- Holds the mirror that lets a camera look down a 6 kW laser beam.
- Datum: beam axis (z, up) crossing the camera's axis (x, forward).
- Mirror: in a sleeve, 60 across and 64 long, centred on the datum; locked from the left.
- Above, at z = 68: a lens barrel with a 60 spigot, 36 long. Below, at z = −52: a unit with a 60 collar, 3 high. Each has four M5 screws on a 77 circle, at 45° to x and y.
- Camera at x = 45: 20 mm view, M4 screws at y = ±26.
- Back plate at x = −45: M6 at y = ±36, z = −22 and 38; 6 mm dowels at z = −40 and 56.
- Right side, y = −45: a cable plate, M6 at x = −35 and −13, z = 16 and 58.
- Both sides: a sheet cover, M4 at x = 22, z = −22 and 43.
- Cooling water through M5 fittings, from side to side.
- The beam needs 44 clear. 80 a year.

Neighbours bolt on from all six sides, so a square block is the natural shape: 90 × 90 × 120, milled from 6061-T6 bar, which also carries heat to the water.

One 60 mm bore, 100 deep from the top, takes both the mirror's sleeve and the barrel's spigot (64 + 36). Sharing a bore puts lens and mirror on the same axis, and the spigot holds the sleeve down. Below it the bore narrows to 44 for the beam, then opens to 60 again, 4 deep, for the lower unit's collar.

Water crosses behind the bore in a 4.2 mm way at x = −37. It is drilled from both sides to meet in the middle, with about 5 mm of metal to the bore and 6 to the back. It lies at z = −4, between the back plate's screws. An M5 set screw from the left locks the mirror once its view is square to the camera.

CAD program (CadQuery, mm):

```python
"""Splitter block. Here the camera's axis lies at z = 182: take 182 off each z to get the brief's."""

import math
import cadquery as cq


def bolt_circle(d, count, start=0):
    angles = [math.radians(start + 360 * k / count) for k in range(count)]
    return [(d / 2 * math.cos(a), d / 2 * math.sin(a)) for a in angles]


def grid(us, vs):
    return [(u, v) for u in us for v in vs]


PITCH = {4: 0.7, 5: 0.8, 6: 1}  # ISO 261
DOWEL = {6: 14}  # ISO 2338: length
DRILL_POINT = 140

BLOCK = 45
SPLITTER_Z = (130, 250)
CAMERA_Z = 182
OPTICS_BOLTS = bolt_circle(77, 4, 45)
APERTURE = 44
SPLITTER_HALF = 32  # of the mirror's sleeve
LEAD = 0.8  # lead-in chamfer of the seats

# The faces, each with its normal out of the block
TOP = cq.Workplane("XY", origin=(0, 0, SPLITTER_Z[1]))
BOTTOM = cq.Workplane("YX", origin=(0, 0, SPLITTER_Z[0]))
FRONT = cq.Workplane("YZ", origin=(BLOCK, 0, 0))
BACK = cq.Workplane("ZY", origin=(-BLOCK, 0, 0))
RIGHT = cq.Workplane("XZ", origin=(0, -BLOCK, 0))
LEFT = cq.Workplane("ZX", origin=(0, BLOCK, 0))


def stepped_holes(face, points, d, depth, core, deep):
    """Holes of the full size to one depth, and of the drill's size and point below it."""
    tip = core / 2 / math.tan(math.radians(DRILL_POINT / 2))
    cutter = (
        cq.Workplane("XZ")
        .polyline([(0, 0), (d / 2, 0), (d / 2, -depth), (core / 2, -depth), (core / 2, -deep), (0, -deep - tip)])
        .close()
        .revolve(360, (0, 0, 0), (0, 1, 0))
        .val()
    )
    return face.pushPoints(points).eachpoint(lambda loc: cutter.moved(loc), True)


def tap_drill(d):
    return round(d - PITCH[d] + 0.01, 1)


def tapped_holes(face, points, d, depth):
    return stepped_holes(face, points, d, depth, tap_drill(d), depth + 3 * PITCH[d])


def dowel_holes(face, points, d):
    depth = DOWEL[d] / 2 + 0.5
    return stepped_holes(face, points, d, depth, d - 0.2, depth + 1.5)


# Block with the sleeve's bore above, the seat and aperture below
block = (
    cq.Workplane("XY", origin=(0, 0, SPLITTER_Z[0]))
    .box(2 * BLOCK, 2 * BLOCK, SPLITTER_Z[1] - SPLITTER_Z[0], centered=(True, True, False))
    .faces(">Z").workplane()
    .hole(60, SPLITTER_Z[1] - CAMERA_Z + SPLITTER_HALF)
    .faces("<Z").workplane()
    .cboreHole(APERTURE, 60, 4, depth=4 + 17)
    .faces(">Z or <Z").edges("%CIRCLE").chamfer(LEAD)
)

# Camera port, set screw and water way
block = (
    block
    .copyWorkplane(FRONT).pushPoints([(0, CAMERA_Z)]).hole(20, 18)
    .copyWorkplane(LEFT).pushPoints([(CAMERA_Z, 0)]).hole(5, 16)
    .copyWorkplane(RIGHT).pushPoints([(-37, 178)]).hole(tap_drill(5))
)

# Tapped holes and dowels
result = (
    block
    .cut(tapped_holes(TOP, OPTICS_BOLTS, 5, 12))
    .cut(tapped_holes(BOTTOM, OPTICS_BOLTS, 5, 12))
    .cut(tapped_holes(FRONT, grid((-26, 26), (CAMERA_Z,)), 4, 9))
    .cut(tapped_holes(BACK, grid((160, 220), (-36, 36)), 6, 13))
    .cut(tapped_holes(RIGHT, grid((22,), (160, 225)), 4, 8))
    .cut(tapped_holes(LEFT, grid((160, 225), (22,)), 4, 8))
    .cut(tapped_holes(RIGHT, grid((-35, -13), (198, 240)), 6, 10))
    .cut(dowel_holes(BACK, [(142, 0), (238, 0)], 6))
    .cut(tapped_holes(RIGHT, [(-37, 178)], 5, 6))
    .cut(tapped_holes(LEFT, [(178, -37)], 5, 6))
)
```
